A 762 mm carbon rotor is clamped on a lift motor by four M4 socket screws. Their heads would dig into its hub, so something must spread their force.

- Rotor hub: 38 mm in diameter, 11 mm thick, flat on top.
- Screws: M4 x 20 on a 23 mm circle, heads 7 mm across, about 2.5 kN each when tight. The motor's threads are 8 mm deep.
- The motor's centring pin, 9.9 mm in diameter, stands 14 mm above the hub's lower face.
- The rotor pulls up to 170 N away from the motor and takes about 7 N m.
- Outdoors, in rain. It comes off whenever a rotor is changed.
- 200 a year.

Under bare heads the clamping force would rest on four small rings: 2,500 N/23 mm² is about 110 N/mm² on the carbon. A 34 mm disc offers 760 mm², so four screws press with 13 N/mm² on average. Near the heads it is more: 3 mm of plate spreads each force at about 45 degrees, to a circle of 13 mm. Less the hole and what falls outside the disc, that is 110 mm², and 2,500 N/110 mm² is about 23 N/mm², still only a fifth of what bare heads give.

I laser-cut it from 6061 sheet and anodise it against rain. At 34 mm it stays inside the 38 mm hub and still reaches 2 mm beyond the screw heads.

The thickness is 3 mm. Hub and plate together make 14 mm, so the centring pin ends flush with the top, and the 20 mm screws still reach 6 mm into the motor.

The middle hole is 10.2 mm: the pin guides the plate on without jamming. The screw holes are 4.5 mm.

CAD program (CadQuery, mm):

```python
"""Rotor plate."""

import cadquery as cq

PLAY = 0.2  # the centring pin's hole is so much wider than PILOT_D
CLEAR = {2: 2.4, 2.2: 2.5, 2.9: 3.2, 3: 3.4, 4: 4.5, 5: 5.5, 6: 6.6}  # holes for screws
ROTOR_BOLTS = 23
ROTOR_PLATE = (34, 3)
PILOT_D = 10


def make_rotor_plate():
    return (
        cq.Workplane("XY")
        .circle(ROTOR_PLATE[0] / 2)
        .circle((PILOT_D + PLAY) / 2)
        .polarArray(ROTOR_BOLTS / 2, 45, 360, 4)
        .circle(CLEAR[4] / 2)
        .extrude(ROTOR_PLATE[1])
    )


result = make_rotor_plate()
```
